- Job: hold the shape of a drone's outer wing a little past halfway along the aileron, and pass the air load of its bay to a spar tube.
- Datum: u forward from the trailing edge, z up from the chord line. Chord here 250 mm.
- Skins, inside, in per cent of chord from the nose. Top: 4.45 at 5, 6.3 at 10, 8.4 at 20, 9.1 at 30, 9.15 at 40, 8.7 at 50, 7.75 at 60, 6.2 at 70. Bottom: 2.25 at 5, 2.65 at 10, 2.77 at 16, 2.62 at 25, then straight to the trailing edge.
- Spar tube: 12 mm, at u = 150, z = 7.
- Behind the rib stands the aileron's web, its front face at u = 59.6, leaning 2 degrees from square to the chord, top forward.
- A seam tape lines the nose, 10 mm back on each side.
- Air load 49 N at 3 g. 300 a year.

With 49 N spread along the skins, this rib is a shape more than a beam. I cut it by laser from 3 mm birch plywood, which bonds well and gives the skins a 3 mm land.

The outline lies 0.15 mm inside the skins for the glue. At the front it stops 10 mm behind the nose, so the seam tape runs past it unbroken. At the rear its edge runs parallel to the aileron's web, 2 degrees off the chord's normal, with a thin glue gap, so it can be bonded to the web's face.

The spar hole is 12.2 mm, a sliding fit for threading the rib along the tube. Four round windows, two ahead of the tube and two behind, take out weight. Each is sized from the local depth and leaves about 5 mm of wood above and below.

CAD program (build123d, mm):

```python
"""Outer rib, drawn flat: x is the brief's u, y is its z, and the thickness is centred on the XY plane."""

import math
from bisect import bisect
from itertools import accumulate
from build123d import *

SEAM = 0.09  # each half shell ends this far from its parting: half the glue line
BOND = 0.15  # glue line between a skin and what is bonded in it
RIB = 3
INCIDENCE = 2
ROOT_Y, JOINT_Y, TIP_Y = 140, 596, 1540
ROOT_CHORD, JOINT_CHORD, TIP_CHORD = 414, 347, 212
UPPER = ((0, 0), (0.5, 1.25), (2, 2.7), (5, 4.45), (10, 6.3), (20, 8.4), (30, 9.1), (40, 9.15), (50, 8.7), (60, 7.75), (70, 6.2))
UPPER_ROOT = ((0, 0), (0.5, 1.15), (2, 2.4), (5, 3.8), (10, 5.2), (20, 6.8), (30, 7.55), (40, 7.9), (50, 7.9), (60, 7.55), (70, 6.2))
LOWER = ((0, 0), (0.5, 0.9), (2, 1.65), (5, 2.25), (10, 2.65), (16, 2.77), (25, 2.62))
TIP_SPAR_U = 150
TIP_SPAR_Z = 7
TIP_SPAR_D = 12
HINGE_U = 55
HINGE_STAND = 1.6
OUTER_RIB_Y = (876, 1000, 1270, 1540)
RIB_NOSE = 10  # ribs end this far behind the nose, where the seam tape passes
FRONT_WEB_T = 3
FRONT_WEB_TENON = 16


def along(rows, x):
    """The row at x, on smooth curves that pass through the given rows and never overshoot them."""
    k = min(max(bisect([row[0] for row in rows], x) - 1, 0), len(rows) - 2)
    step = rows[k + 1][0] - rows[k][0]
    t, values = (x - rows[k][0]) / step, []
    for i in range(1, len(rows[0])):
        rates = [(b[i] - a[i]) / (b[0] - a[0]) for a, b in zip(rows, rows[1:])]
        slopes = [rates[0], *(2 * p * q / (p + q) if p * q > 0 else 0 for p, q in zip(rates, rates[1:])), rates[-1]]
        values.append((1 + 2 * t) * (1 - t) ** 2 * rows[k][i] + t * (1 - t) ** 2 * step * slopes[k] + t * t * (3 - 2 * t) * rows[k + 1][i] + t * t * (t - 1) * step * slopes[k + 1])
    return values


def chord_at(y):
    y = abs(y)
    if y <= JOINT_Y:
        return ROOT_CHORD + (JOINT_CHORD - ROOT_CHORD) * max(y - ROOT_Y, 0) / (JOINT_Y - ROOT_Y)
    return JOINT_CHORD + (TIP_CHORD - JOINT_CHORD) * (y - JOINT_Y) / (TIP_Y - JOINT_Y)


def foil(table, chord, thick=None):
    """Points (u, height) from the nose to where the straight part begins."""
    return [(chord * (1 - x / 100), (thick or chord) * z / 100) for x, z in table]


def wing_foil(y, way):
    if way < 0 or abs(y) >= JOINT_Y:
        return foil(UPPER if way > 0 else LOWER, chord_at(y))
    share = max(abs(y) - ROOT_Y, 0) / (JOINT_Y - ROOT_Y)
    return [(u + (v - u) * share, h + (k - h) * share) for (u, h), (v, k) in zip(foil(UPPER_ROOT, ROOT_CHORD), foil(UPPER, JOINT_CHORD))]


def flank(points, y, way, out=0, sweep=1, lift=SEAM):
    """One side of a section at y, as a curve and a line, moved outward by out; sweep widens that at a swept nose."""
    rise = math.atan2(points[-1][1], points[-1][0])
    turns = [-math.pi / 2, *(math.atan2(a[1] - b[1], a[0] - b[0]) for a, b in zip(points, points[2:])), rise]
    moved = [Vector(u - out * sweep * math.sin(t), y, way * (lift + h + out * math.cos(t))) for (u, h), t in zip(points, turns)]
    table = UPPER if len(points) == len(UPPER) else LOWER
    knots = [0, *accumulate(math.dist(a, b) / 100 for a, b in zip(table, table[1:]))]
    ways = [Vector(0, 0, way * points[1][1] / knots[1] * 1.1), Vector(-math.cos(rise), 0, -way * math.sin(rise)) * points[0][0]]
    return [Edge.make_spline(moved, ways, parameters=knots, scale=False), Edge.make_line(moved[-1], Vector(0, y, way * (lift + out / math.cos(rise))))]


def whole_section(upper, lower, y, out):
    """A closed section; inside the skins it ends blunt where it gets thinner than a rib can be."""
    (top, back), (bottom, belly) = flank(upper, y, 1, out), flank(lower, y, -1, out)
    if out < 0:
        back, belly = (Edge.make_line(edge @ 0, edge @ (1 - 18 / (edge @ 0).X)) for edge in (back, belly))
    return Wire([top, back, Edge.make_line(back @ 1, belly @ 1), belly, bottom, Edge.make_line(bottom @ 0, top @ 0)])


def rib_outline(upper, lower):
    return Plane.XZ.to_local_coords(Face(whole_section(upper, lower, 0, -BOND)))


def rib(upper, lower, bores, windows, thickness=RIB, web_tilt=None, slots=(), nose=False):
    """bores: (u, z, diameter); windows: u of each lightening hole. With web_tilt it ends at the web ahead of a control surface. Only a rib that closes a panel has its nose."""
    with BuildPart() as part:
        with BuildSketch():
            add(rib_outline(upper, lower))
            for u, z, diameter in bores:
                with Locations((u, z)):
                    Circle(diameter / 2, mode=Mode.SUBTRACT)
            for u in windows:
                high, low = (along([(0, 0), *side[::-1]], u)[0] for side in (upper, lower))
                with Locations((u, (high - low) / 2)):
                    Circle(round(high + low - 11) / 2, mode=Mode.SUBTRACT)
            if web_tilt:
                with Locations(Rot(0, 0, -web_tilt)):
                    Rectangle(2 * (HINGE_U + HINGE_STAND + RIB + BOND / 2), 60, mode=Mode.SUBTRACT)
            for slot in slots:
                with Locations(slot):
                    Rectangle(FRONT_WEB_T + 0.2, FRONT_WEB_TENON + 0.2, mode=Mode.SUBTRACT)
            if not nose:
                with Locations((upper[0][0], 0)):
                    Rectangle(2 * RIB_NOSE, 60, mode=Mode.SUBTRACT)
        extrude(amount=thickness / 2, both=True)
    return part.part


def wing_rib(y, bores, windows, thickness=RIB, **more):
    return rib(wing_foil(y + thickness / 2, 1), wing_foil(y + thickness / 2, -1), bores, windows, thickness, **more)


TIP_SPAR_HOLE = (TIP_SPAR_U, TIP_SPAR_Z, TIP_SPAR_D + 0.2)

result = wing_rib(OUTER_RIB_Y[2], (TIP_SPAR_HOLE,), (86, 116, 182, 212), web_tilt=INCIDENCE)
```
